A removable wall panel in an air shower carries nine air nozzles and holds back air at 375 Pa. It is 1 mm sheet, 1176 mm wide and 990 high, and bows without help. Four ribs on its back stiffen it.

- Datum: the panel's centre, on its back face.
- The ribs run across at heights of ±165 and ±450 mm.
- Nozzle nuts, 155 mm across, sit in rows at 0 and ±330 mm.
- Jambs 1140 mm apart support the ribs. At each end a 3 mm plate is welded flat to the rib's last 30 mm.
- Behind the panel, 70 mm is free, between shelves at heights of ±463 mm.
- The air arrives from behind and must spread past the ribs to every nozzle.
- Air and the edge seal together load a rib with up to 0.16 N/mm. It may bow by 1 mm, so that the foam seal keeps its squeeze.
- 2400 a year.

Stiffness decides this part. A channel in 1 mm stainless 304, 50 mm high, stays within the 70 mm behind the panel. It is laser-cut and folded, 1130 mm long, which leaves 5 mm to each jamb.

The 20 mm foot lies on the panel and takes the welds. It fits beside the nozzle nuts, whose rows leave 175 mm between them and 55 mm to the shelves. The lowest rib's web stands 3 mm above its shelf, which is just room for the end plates. The free edge is turned in by 12 mm to stiffen it.

A plain web would dam the air, so it has twenty 25 mm holes at 50 mm pitch along its middle, where they cost little bending strength. The last hole ends 77 mm from the rib's end, so the end plates find a whole web.

Through a hole the section has I of about 25 600 mm⁴. Over 1140 mm, 0.16 N/mm then gives about 29 MPa and a bow of 0.7 mm, inside the 1 mm allowed.

CAD program (build123d, mm):

```python
"""Panel rib, lying along y.

The origin is at the rib's mid-length, on the panel's back face and the web's outer face; x points up the panel.
The brief's heights are those of the foot's middle, x = 10.
"""

from build123d import *

DEPTH = 1500
T = 1
LIP = 20
JAMB_D = 180
BAY_W = DEPTH - 2 * JAMB_D
RIB_L = BAY_W - 10
RIB_H = 50
RIB_RETURN = 12
RIB_HOLE, RIB_HOLE_PITCH, RIB_HOLES = 25, 50, 20


def grid(pitch, count=(2, 2), at=(0, 0)):
    return [(at[0] + (i - (count[0] - 1) / 2) * pitch[0], at[1] + (j - (count[1] - 1) / 2) * pitch[1]) for i in range(count[0]) for j in range(count[1])]


def folded(points, t, r=None):
    """Section of a folded or spun sheet. The points run along one face, the metal lies to their left; r is the inside radius."""
    face = [Vector(p) for p in points]
    ways = [(b - a).normalized() for a, b in zip(face, face[1:])]
    lefts = [Vector(-w.Y, w.X) for w in ways]
    back = [p + (a + b) * (t / (1 + a.dot(b))) for p, a, b in zip(face, lefts[:1] + lefts, lefts + lefts[-1:])]
    with BuildSketch() as section:
        Polygon(*face, *back[::-1], align=None)
        for k in range(1, len(face) - 1):
            outer, inner = (face[k], back[k]) if ways[k - 1].cross(ways[k]).Z > 0 else (back[k], face[k])
            fillet(section.vertices().sort_by_distance(inner)[0], r or t)
            fillet(section.vertices().sort_by_distance(outer)[0], (r or t) + t)
    return section.sketch


with BuildPart() as part:
    extrude(Plane.XZ * folded([(RIB_RETURN, RIB_H), (0, RIB_H), (0, 0), (LIP, 0)], T), RIB_L / 2, both=True)
    with BuildSketch(Plane.YZ):  # the air passes through to the upper and lower nozzles
        with Locations(*grid((RIB_HOLE_PITCH, 0), (RIB_HOLES, 1), (0, RIB_H / 2))):
            Circle(RIB_HOLE / 2)
    extrude(amount=T, mode=Mode.SUBTRACT)

result = part.part
```
